We need 1,500 shafts a year that take the drive from a bevel gear (22 teeth, module 1.5, 4 mm face, axes at 90°, one to one) to the strain wave reducer that bends a robot's wrist. From the crossing point of the axes outward, the shaft carries a 6801 bearing (12 mm bore) from 27 to 32 mm, a loose spacer to 70 mm, the reducer's wave generator (11 mm bore, keyway for a 4 × 4 × 10 key) from 70 to 85 mm, a 2 mm washer, and a 608 bearing (8 mm bore) from 87 to 94 mm. It passes 1.9 N m, 3 at the peak, at up to 2,930 rpm in grease; the whole row must be held without pressing anything toward the bevel mesh, and the shaft goes in, teeth first or last, through a 36.5 mm bore.

Gear and shaft are one piece, which saves a joint right beside the teeth. It is turned from 16MnCr5. Only the head is case-hardened; the journals are ground and the teeth lapped with their mate. The head measures 35.1 mm over its tips and passes the 36.5 mm bore.

One M3 screw in the end draws the whole row against a single 14.5 mm shoulder at 27 mm. For that, every other step must stand back: the 11 mm seat starts half a millimetre before the wave generator, and the 8 mm seat half a millimetre inside its hub. The 6801 sits tight on 12.011 mm. The 608 slides on 7.989 mm, so fitting it pushes nothing toward the mesh.

The weakest section in torsion is at the key seat. With 8.5 mm of sound metal, 3 N m gives about 25 MPa.

CAD program (CadQuery, mm):

```python
"""Bend shaft."""

import math
import cadquery as cq

FIT = 0.03  # comes off a pilot
SEAT = 0.011  # interference of a bearing's tight seat, and play of a ground one that slides
KEY_WIDTH, KEY_DEPTH = 4, 2.5  # DIN 6885 seat for the 11 mm shaft
CUP_DEPTH, CUP_HUB, CUP_SHAFT = 22, 15, 11  # strain wave component set, size 25
MITRE_MODULE = 1.5
MITRE_FACE = 4
BEND_TEETH = 22
BACKLASH = 0.06  # of the module
CUP_X = -48
BEND_BEARING_X = -27
RING_OUT = -80


def polar(r, degrees):
    return r * math.cos(math.radians(degrees)), r * math.sin(math.radians(degrees))


def half_gap(module, teeth, r):
    """Half the angle between two involute teeth at radius r, in radians."""
    pressure = math.radians(20)
    base = module * teeth / 2 * math.cos(pressure)
    local = math.acos(min(base / r, 1))
    return (math.pi / 2 + BACKLASH) / teeth + math.tan(local) - local - math.tan(pressure) + pressure


def mitre_flank(teeth):
    """Root, pitch and tip point of a flank where its cone crosses the plane 1 mm behind the apex; the gap lies on +X."""
    r, points = MITRE_MODULE * teeth / 2, []
    for height, narrow in ((-1.2, 0.88), (0, 1), (1.3, 1)):
        rise = height * MITRE_MODULE / math.sqrt(2)
        angle = narrow * math.sqrt(2) * half_gap(MITRE_MODULE, teeth * math.sqrt(2), r * math.sqrt(2) + height * MITRE_MODULE)
        points.append(polar((r + rise) / (r - rise), math.degrees(angle)))
    return points


def mitre(teeth):
    """Corners (diameter, z) toe_tip, heel_tip, heel_root, toe_root; the apex is the origin, the gear lies below it."""
    r, up = MITRE_MODULE * teeth / 2, MITRE_MODULE / math.sqrt(2)
    toe = 1 - MITRE_FACE / (r * math.sqrt(2))
    tip, root = (2 * (r + up), up - r), (2 * (r - 1.2 * up), -r - 1.2 * up)
    return tuple(toe * v for v in tip), tip, root, tuple(toe * v for v in root)


def gap(teeth, h):
    """The outline of a tooth gap, h below the apex."""
    left, right = ([cq.Vector(x * h, side * y * h, -h) for x, y in mitre_flank(teeth)] for side in (1, -1))
    return cq.Wire.assembleEdges([
        cq.Edge.makeThreePointArc(*left),
        cq.Edge.makeThreePointArc(left[2], cq.Vector(1.05 * left[2].x, 0, -h), right[2]),
        cq.Edge.makeThreePointArc(*right[::-1]),
        cq.Edge.makeLine(right[0], left[0]),
    ])


WAVE_X, BEND_STACK_X = CUP_X - CUP_DEPTH, RING_OUT - 14
toe_tip, heel_tip, heel_root, toe_root = mitre(BEND_TEETH)

end = BEND_STACK_X + 0.5
hub_end = WAVE_X - CUP_HUB + 0.5
pilot_end = WAVE_X + 0.5
seat_end = BEND_BEARING_X - 5
back = -19
lead = 0.2

# corners (diameter, z) from the lower end to the upper
corners = [
    (0, end),
    (8 - SEAT - 2 * lead, end),
    (8 - SEAT, end + lead),
    (8 - SEAT, hub_end),
    (CUP_SHAFT - 2 * lead, hub_end),
    (CUP_SHAFT, hub_end + lead),
    (CUP_SHAFT, pilot_end),
    (12 - 2 * FIT - 2 * lead, pilot_end),
    (12 - 2 * FIT, pilot_end + lead),
    (12 - 2 * FIT, seat_end),
    (12 + SEAT, seat_end),
    (12 + SEAT, BEND_BEARING_X),
    (14.5 - 2 * lead, BEND_BEARING_X),
    (14.5, BEND_BEARING_X + lead),
    (14.5, back),
    (heel_root[0] - 2 * (heel_root[1] - back), back),
    heel_tip,
    toe_tip,
    (0, toe_tip[1]),
]

gear = (
    cq.Workplane("XZ")
    .polyline([(d / 2, z) for d, z in corners])
    .close()
    .revolve(360, (0, 0, 0), (0, 1, 0))
)

# dish
gear = gear.cut(
    cq.Workplane("XY", origin=(0, 0, toe_tip[1]))
    .circle(round(toe_root[0] + 0.3, 1) / 2)
    .extrude(-(toe_tip[1] - toe_root[1] + 0.4))
)

# key seat
gear = gear.cut(
    cq.Workplane("YZ", origin=(CUP_SHAFT / 2 - KEY_DEPTH, 0, WAVE_X - CUP_HUB / 2))
    .slot2D(10, KEY_WIDTH, 90)
    .extrude(KEY_DEPTH + 0.2)
)

# end thread, M3 x 8 with its core hole
gear = gear.faces("<Z").workplane(origin=(0, 0, end)).cboreHole(2.5, 3, 8, 9.5)

# tooth gaps
cone = cq.Workplane(obj=cq.Solid.makeLoft(
    [gap(BEND_TEETH, -toe_tip[1] - 0.5), gap(BEND_TEETH, -heel_root[1] + 0.2)], True
))
for k in range(BEND_TEETH):
    gear = gear.cut(cone.rotate((0, 0, 0), (0, 0, 1), 360 * k / BEND_TEETH))

result = gear
```
